A pry bar's chisel tip must be covered in the drawer so that it can't cut hands or gouge other tools. Measured back from the edge, the blade is 13 mm wide at 0 and 14.6 mm at 20 mm. In the other direction it is 2 mm thick at the edge and thickens on its back face at 15°; the front face is straight for 6 mm, then curves away, by 1.5 mm at 20 mm. The cover should stay on when the tool is knocked about, yet come off with a pull of a gloved, oily hand, many times over. Make 20,000 a year.

A soft sleeve that holds by its own stretch needs no catch, so this is a single TPE moulding. The hollow is narrower than the blade's width all along, by 0.8 mm at the mouth and 0.7 mm at the edge, a stretch of about 6%, and it pinches there only. In the other direction it has room at the edge, 0.8 mm in front and 1.7 mm behind, so the sharp edge doesn't cut into those two walls as it goes on.

The hollow is 20.8 mm deep, which leaves 0.8 mm beyond the edge when 20 mm of blade is covered. Walls are 1.4 mm, and 1.8 mm on the two pinching sides. The hollow tapers with the blade, from 13.8 mm at the mouth to 12.2 mm at the end, and that taper lets the moulding core draw out. Outside, the cap is 22.2 mm long, with a rounded closed end. The pull-off force has to be tried on oily blades.

The model, in CadQuery:

```python
"""Tip cap. Its mouth is at x = 0 and the blade's edge at x = 20; y runs from the blade's front to its back, z across its width.

In blade_t and bevel_y, x is measured along the blade from the tool's pivot, and the edge is at TIP_X.
"""

from math import radians, tan
import cadquery as cq

BACK_X = 20
TIP_X = 108
FORGED_HUB_T, TIP_T = 20, 13
TOE_Y = 8
EDGE_W = 2
BEVEL_ANGLE = 15
CAP_DEPTH, CAP_WALL, CAP_R = 20, 1.4, 3
CAP_SQUEEZE, CAP_ROOM, HOLLOW_R = 0.4, 0.8, 0.6


def blade_t(x):
    return TIP_T + (FORGED_HUB_T - TIP_T) * (TIP_X - max(x, BACK_X)) / (TIP_X - BACK_X)


def bevel_y(x):
    return TOE_Y + EDGE_W + (TIP_X - x) * tan(radians(BEVEL_ANGLE))


def cap_form(wall):
    """The cap's outside; with no wall, its hollow, which pinches the blade above and below."""
    # mouth and end: (along the cap, along the blade, room inside the toe, room behind it)
    ends = ((0, TIP_X - CAP_DEPTH, 2 * CAP_ROOM, 0), (CAP_DEPTH + CAP_ROOM + wall, TIP_X, CAP_ROOM, 2 * CAP_ROOM))
    sections = []
    for x, on_blade, inside, behind in ends:
        low, high = TOE_Y - inside, bevel_y(on_blade) + behind
        section = (
            cq.Sketch()
            .rect(high - low + 2 * wall, blade_t(on_blade) + 2 * (wall or -CAP_SQUEEZE))
            .vertices()
            .fillet(CAP_R if wall else HOLLOW_R)
        )
        sections.append(section.moved(cq.Location(cq.Vector((low + high) / 2, 0, x))))
    form = cq.Workplane("YZ").placeSketch(*sections).loft()
    if wall:
        form = form.faces(">X").edges().fillet(wall)
    return form


result = cap_form(CAP_WALL).cut(cap_form(0))
```
